A strap tensioner is worked by rocking a lever about its windlass. Datum: the windlass axis, with u along the arm, v upward from it, and w from the middle plane toward the strap.

Requirements:
- Turn on the windlass: 27.9 mm journal for w above 4.8, 15.9 mm for w below -1.7.
- Straddle a ratchet wheel 37.8 mm across and 6.4 mm thick, centred at w 1.4.
- Carry a pawl on a 5 mm pin at u 33, v 12.5, and the 3.2 mm coil spring that presses on it at u 27, v 14.5.
- Turn a 3.4 mm thick hook, centred at w -8.5, by the flat on its top at v 21.
- Fit between bush ends at w 10.5 and -10.5.
- With the arm 100 degrees above the sole, land on an upright face 14 mm aft of the axis and 20 mm below it.
- With the arm 6 degrees above the sole, land on two ribs that meet its underside from u 22.5, v -9.2 to u 31.4, v -2.8.
- Take 200 N by hand at u 170.
- Accept a soft grip from u 53.5 outward.
- 6,000 a year.

The arm is long and handled all day, so it is die-cast in aluminium A380. The die parts in the middle plane, and a slide forms the fork.

The fork is 6.8 mm wide at its roof and opens downward over wheel and pawl. Just inside its end, 200 N at 122 mm gives 24 N m, or about 35 MPa in a section 19 mm wide and 17.5 mm high, less the gap. The two cheeks are bored 28 and 16 mm to suit the journals. A nest in the far cheek has a flat that carries the hook round, and a toe on the head ends the forward swing. The straight underside behind the head ends the downward one.

The arm is fluted and cored from both sides to a 4 mm web. The recesses are only 2.4 mm wide, so the grip's material fills them and is keyed. The pawl's pin hole is reamed 0.03 mm under size for a press fit. An M5 hole through the top holds the spring and its screw. A 4 mm hole at u 168 steadies the arm in the grip's mould.

The model, in CadQuery:

```python
"""Lever."""

import math
import cadquery as cq


def tan(angle):
    return math.tan(math.radians(angle))


WINDLASS = cq.Vector(49, 30)  # like UP_STOP, measured aft from the tool's front and up from its underside
DRAFT = 1.5
MID = 20.5
UP_STOP = cq.Vector(63, 10)
MOUTH = 0.4  # countersink of the small holes
NEAR_BUSH = (28, 34, 10)  # bore, outside, length
FAR_BUSH = (16, 20, 8)
TIGHT = 0.03
WHEEL_Y = 19.1
PAWL_PIVOT = cq.Vector(33, 12.5)
PAWL_PIN_D = 5
PAWL_SEAT = cq.Vector(-6, 2)
SCREW_D = 5
LEVER_ANGLE = 30
LEVER_UP = 70
LEVER_HALF, LEVER_LOW, LEVER_TOP, LEVER_KNEE = 9.5, 9, 26.5, 48
CHEEK_R, LIP_U, NEAR_LIP_U, FACE_R, FACE_H = 20.5, 2, 5, 31, 0.7
FORK_GAP, FORK_TOP, FORK_END, FORK_DRAFT = 6.8, 20.7, 51, 0.6
RECESS, RECESS_WIDE, RECESS_PITCH, WEB = (64, 169), 2.4, 6, 4
GRIP_START = 53.5
SKIN = 1.5
FLUTE = (72, 166)
FLUTE_V = 17
FLUTE_R = 6
FLUTE_DEEP = 2.6
STEADY_U, STEADY_D, STEADY_DEEP = 168, 4, 5  # a pin of the grip's mould steadies the lever from below and leaves a hole
GRIP_LOW, GRIP_TOP, GRIP_HALF = LEVER_LOW - SKIN, LEVER_TOP + SKIN, LEVER_HALF + SKIN
SAG = 1.4  # degrees by which the underside falls away toward the bulb
BULB = [  # u, underside, top, half width, corner radius
    (156, GRIP_LOW - (156 - GRIP_START) * tan(SAG), GRIP_TOP, GRIP_HALF, 3.5), (162, 4.8, GRIP_TOP, GRIP_HALF, 3.7), (168, 4.6, 28.5, GRIP_HALF, 4.3),
    (174, 4.4, 30.2, 11.2, 5.6), (180, 4.4, 33.8, 11.6, 7.5), (186, 4.7, 38, 12, 9.3), (192, 5.3, 40.7, 12.3, 10.5),
    (198, 6.5, 41.5, 12.2, 10.8), (204, 8.3, 40.5, 11.3, 10.2), (209.5, 11, 37.5, 9.5, 8.7), (213.5, 15, 33, 7, 6.3), (216, 20, 28, 3.8, 3.2)]
POCKETS = [(59, 17.5, 9), (175, 17.5, 13), (181.5, 19.5, 19), (188, 22, 23), (194.5, 23, 25), (201, 24, 23), (207.5, 24.5, 16)]  # u, v, height
KNEE = (LEVER_KNEE, LEVER_LOW)
HOOK_T = 3.4
HOOK_Y = 29
HOOK_LAND = 21
HOOK_TAIL = 21


def outline(corners):
    """A closed wire through corners (x, y) or (x, y, radius)."""
    wire = cq.Wire.makePolygon([cq.Vector(*c[:2]) for c in corners], close=True)
    for x, y, *r in corners:
        if r:
            corner = min(wire.Vertices(), key=lambda v: (v.Center() - cq.Vector(x, y)).Length)
            wire = wire.fillet2D(r[0], [corner])
    return wire


def turn(x, y, angle):
    """The point (x, y) turned about the origin."""
    c, s = math.cos(math.radians(angle)), math.sin(math.radians(angle))
    return (x * c - y * s, x * s + y * c)


def tangent(point, r, side):
    """Where a line from the point touches the circle r about the origin."""
    x, y = point
    angle = math.atan2(y, x) + side * math.acos(r / math.hypot(x, y))
    return (r * math.cos(angle), r * math.sin(angle))


def upright(point, z):
    """At height z above the tool's underside, the drafted face through the point that looks forward."""
    return (point.x + (z - point.y) * tan(DRAFT), z)


def countersink(d):
    """The chamfer at the mouth of a hole; the face is z = 0."""
    return cq.Workplane("XZ").polyline([(0, 0), (0, -d / 2 - MOUTH), (d / 2 + MOUTH, 0)]).close().revolve()


def arm_section(row, inset=0):
    """The handle's section, drafted both ways from the parting."""
    u, low, top, half, r = row
    low, top, half, r = low + inset, top - inset, half - inset, r - inset
    lean = half * tan(DRAFT)
    corners = [(low, 0), (low + lean, -half, r), (top - lean, -half, r), (top, 0), (top - lean, half, r), (low + lean, half, r)]
    return outline(corners).moved(cq.Plane.named("YZ", (u, 0, 0)).location)


def bulb(inset=0):
    first, last = BULB[0][0], BULB[-1][0]
    sections = [arm_section((u - inset * ((u - first) / (last - first)) ** 4, *rest), inset) for u, *rest in BULB]
    return cq.Workplane(obj=cq.Solid.makeLoft(sections))


def fork_room():
    """The gap in the lever's head, which opens downward."""
    mouth = (
        cq.Sketch()
        .push([(FORK_END - 90 / 2, MID - WHEEL_Y)])
        .rect(90, FORK_GAP)
        .reset()
        .vertices()
        .fillet(1)
        .reset()
    )
    return cq.Workplane("XZ", origin=(0, FORK_TOP, 0)).placeSketch(mouth).extrude(50, taper=-FORK_DRAFT)


def flutes(r):
    """The hollow along each side of the handle."""
    length = FLUTE[1] - FLUTE[0] + 2 * r
    return (
        cq.Workplane("YZ", origin=(sum(FLUTE) / 2 - length / 2, FLUTE_V, GRIP_HALF + FLUTE_R - FLUTE_DEEP))
        .circle(r)
        .extrude(length)
        .edges("%CIRCLE")
        .fillet(r - 0.01)
        .mirror("XY", union=True)
    )


def half_lever(front):
    """One half of the lever, from the parting up; front leads from the top to the cheek."""
    low, end = tangent(KNEE, CHEEK_R, -1), BULB[1][0]
    return (
        cq.Workplane("XY")
        .polyline([low, KNEE, (end, LEVER_LOW - (end - LEVER_KNEE) * tan(SAG)), (end, LEVER_TOP), *front])
        .threePointArc((-CHEEK_R, 0), low)
        .close()
        .extrude(LEVER_HALF, taper=DRAFT)
    )


lip, end = (NEAR_LIP_U, LEVER_TOP), BULB[1][0]
under_lip = (LIP_U, math.sqrt(CHEEK_R**2 - LIP_U**2))
far_half = half_lever([(LIP_U, LEVER_TOP), under_lip]).mirror("XY")
near_half = half_lever([lip, tangent(lip, CHEEK_R, 1)])
lever = far_half.union(near_half)
rims = (
    lever.faces(">Z").edges().filter(lambda e: e.Center().x < end - 1).vals()
    + lever.faces("<Z").edges().filter(lambda e: 20 < e.Center().x < end - 1).vals()
)
lever = lever.newObject(rims).fillet(1)

# Thrust face
thrust_face = (
    lever.faces(">Z")
    .wires()
    .toPending()
    .extrude(FACE_H, combine=False)
    .intersect(cq.Workplane("XY").circle(FACE_R).extrude(2 * LEVER_HALF))
)
lever = lever.union(thrust_face).union(bulb(SKIN + 0.2))

# Toe that ends the forward swing
toe = []
for z in (UP_STOP.y - 0.6, UP_STOP.y + 7):
    x, y = upright(UP_STOP, z)
    toe.append(turn(x - WINDLASS.x, y - WINDLASS.y, -LEVER_ANGLE - LEVER_UP))
lever = lever.union(
    cq.Workplane(obj=outline([(-CHEEK_R + 1.5, 1), (*toe[0], 0.8), toe[1]]))
    .toPending()
    .extrude(LEVER_HALF - 1, taper=DRAFT)
    .mirror("XY", union=True)
)

# The skin follows the flutes; narrow recesses core out the arm and key it
lever = lever.cut(flutes(FLUTE_R + SKIN + 0.3))
recesses = (
    cq.Workplane("XY", origin=(0, 0, WEB / 2))
    .pushPoints([(sum(RECESS) / 2, FLUTE_V + side * RECESS_PITCH / 2) for side in (-1, 1)])
    .slot2D(RECESS[1] - RECESS[0], RECESS_WIDE)
)
for u, v, height in POCKETS:
    recesses = recesses.moveTo(u, v).slot2D(height, RECESS_WIDE, 90)
recesses = recesses.extrude(10, taper=-3).edges("<Z").fillet(0.8)
lever = lever.cut(recesses).cut(recesses.mirror("XY"))

lever = lever.cut(fork_room())

# Nest for the hook
nest = (
    cq.Workplane(obj=outline([(-30, -30), (HOOK_TAIL + 3, -30), (HOOK_TAIL + 3, HOOK_LAND + 0.1, 2), (LIP_U + 0.3, HOOK_LAND + 0.1), (LIP_U + 0.3, 30), (-30, 30)]))
    .toPending()
    .extrude(-4)
    .translate((0, 0, MID - HOOK_Y + HOOK_T / 2 + 0.15))
)
lever = lever.cut(nest)

# Bores, pawl pin and screw
seat = PAWL_PIVOT + PAWL_SEAT
lever = (
    lever.cut(cq.Workplane("XY").circle(NEAR_BUSH[0] / 2).extrude(12))
    .cut(cq.Workplane("XY").circle(FAR_BUSH[0] / 2).extrude(-12))
    .cut(cq.Workplane("XY", origin=(PAWL_PIVOT.x, PAWL_PIVOT.y, -12)).circle((PAWL_PIN_D - TIGHT) / 2).extrude(24))
    .cut(cq.Workplane("XZ", origin=(seat.x, seat.y, MID - WHEEL_Y)).circle(SCREW_D / 2).extrude(-12))
    .cut(countersink(PAWL_PIN_D).translate((PAWL_PIVOT.x, PAWL_PIVOT.y, LEVER_HALF)))
)

# The pin of the grip's mould, from its seat in the lever outward
steady_pin = cq.Workplane("XZ", origin=(STEADY_U, BULB[2][1] + SKIN + STEADY_DEEP, 0)).circle(STEADY_D / 2).extrude(40)

result = lever.cut(steady_pin)
```
